A rocker presses the weld arm of a strapping tool through a strong spring. This part passes the spring's force to the arm. Heights are from the arm's top face, at rest.
- The rocker has a cup with a 20.5 mm bore, open below, where its slanted mouth lies 4.6 to 6.2 mm up. Its roof, from 30.5 to 34.5 mm, has a 6 mm hole.
- The spring is 20 mm outside and 12 mm inside, 26.8 mm long when free, with 206 N/mm. It bears on the roof.
- Its preload must be 600 to 750 N before the arm is touched, held by an M5 locknut on top of the roof.
- At work the part moves about 1.3 mm into the cup, and it must be free to move 2.2 mm.
- Rocker and arm swing about different axes, so under the load the arm's face tilts by up to 10° to this part and slides a little.
- Annual need: 1,000.

The preload fixes the foot's thickness. With 7 mm, the spring has 30.5 − 7 = 23.5 mm left and gives 3.3 × 206 = 680 N. Pressed in by 1.3 mm at work, it gives about 950 N.

The foot is 20.4 mm across, so it guides itself in the cup. Its underside is crowned to a radius of 30 mm and rolls on the tilting arm, where a flat foot would bear on its edge. At 10° of tilt the arm bears 30 × sin 10° = 5.2 mm from the crown's middle, so the crown is hardened over a circle 14 mm across, since it rubs there.

An 11 mm stem keeps the spring centred and ends 3 mm below the roof, so it stays clear at full travel. Above it, a 5.9 mm neck runs in the roof's hole, and the M5 thread takes the locknut.

All steps lie on one axis, so the part is turned on the bar from 42CrMo4. I leave out grinding after hardening to save cost, and accept a less exact foot.

The model, in OpenSCAD:

```openscad
// Plunger.

$fn = 96;

CUP = [20.5, 12];
PLUNGER_STEPS = [[CUP[0] - 0.1, 7], [11, 20.5], [5.9, 5], [5, 10]];  // diameter, length
PLUNGER_DOME = 30;
CHAMFER = 0.5;

// Height at which step i begins
function step_z(i) = i == 0 ? 0 : step_z(i - 1) + PLUNGER_STEPS[i - 1][1];

// Half section of a stepped round along z, chamfered at the top
module plunger_profile() {
    last = len(PLUNGER_STEPS) - 1;
    for (i = [0 : last]) {
        r = PLUNGER_STEPS[i][0] / 2;
        length = PLUNGER_STEPS[i][1];
        c = i == last ? CHAMFER : 0;
        translate([0, step_z(i)])
            hull() {
                square([r, length - c]);
                square([r - c, length]);
            }
    }
}

rotate_extrude()
    intersection() {
        plunger_profile();

        // The domed underside
        translate([0, PLUNGER_DOME])
            circle(r = PLUNGER_DOME, $fn = 360);
    }
```
